A moulded plastic wheel is clamped on a steel shaft by a nut and a disc spring. The shaft's own shoulder is too small for plastic to bear on, so something must stand between the two.

- Shaft: stainless steel, 12 mm diameter, with two flats 9 mm across that end in a shoulder.
- Wheel hub: end face 17 mm outside, its bore 12.2 mm with flats 9.2 mm across.
- The shaft seal's housing ends 3.1 mm inboard of the shoulder and stands still.
- Clamping force 1.3 kN, lasting. The drive torque goes through the hub's own flats.
- The part must not turn on the shaft.
- Wet grass, fertiliser, mud.
- 40,000 needed each year.

The shoulder is two slivers, together about 15.5 mm² once the hole has its clearance. Under 1,300 N they press with 84 MPa, and plastic there would creep until the wheel came loose. A steel washer spreads the same force over the hub's whole end face, about 128 mm², at 10 MPa.

The part is flat with one hole, so it is blanked and pierced from sheet in one stroke, then tumbled to take off the burr. I use 430 stainless steel against wet grass.

The hole copies the shaft with 0.1 mm of play: 12.1 mm round and 9.1 mm across the flats. It slides on by hand and can't turn. At 22 mm the outside covers the hub face with 2.5 mm to spare all round. The sheet is 1.9 mm thick. Shear along the two shoulder edges is 1,300 / (2 × 7.8 × 1.9) = 44 MPa.

CAD program (build123d, mm):

```python
"""Drive washer."""

import math
from functools import cache
from build123d import *

SIDES = (-1, 1)
DRIVE_WASHER = (22, 1.9)
SHAFT_D = 12
SHAFT_FLATS = 9
KEYED_HOLE = (SHAFT_D + 0.1, SHAFT_FLATS + 0.1)


def slope(degrees):
    return math.tan(math.radians(degrees))


def post(d, z0, z1, draft=1.0, at=(0, 0)):
    """A boss or a cored hole: d across at z0, narrowing toward z1."""
    place = Plane((*at, z0), x_dir=(1, 0, 0), z_dir=(0, 0, math.copysign(1, z1 - z0)))
    if not draft:
        return Solid.make_cylinder(d / 2, abs(z1 - z0), place)
    return Solid.make_cone(d / 2, d / 2 - abs(z1 - z0) * slope(draft), abs(z1 - z0), place)


def flatted(d, flats, z=0.0, both=True):
    """A round with two flats, flats across, or with one flat on +x."""
    r = d / 2
    x = flats / 2 if both else flats - r
    y = math.sqrt(r * r - x * x)
    if not both:
        return Face(Wire([Edge.make_line((x, -y, z), (x, y, z)), Edge.make_three_point_arc((x, y, z), (-r, 0, z), (x, -y, z))]))
    return Face(Wire([edge for s in SIDES for edge in (Edge.make_line((s * x, -s * y, z), (s * x, s * y, z)), Edge.make_three_point_arc((s * x, s * y, z), (0, s * r, z), (-s * x, s * y, z)))]))


@cache
def make_drive_washer():
    """Keyed on the shaft's flats and seated on their shoulders, it gives the hub a whole face to be clamped against."""
    outside, thick = DRIVE_WASHER
    with BuildPart() as washer:
        add(post(outside, 0, thick, 0))
        extrude(flatted(*KEYED_HOLE), thick, dir=(0, 0, 1), mode=Mode.SUBTRACT)
    return washer.part


result = make_drive_washer()
```
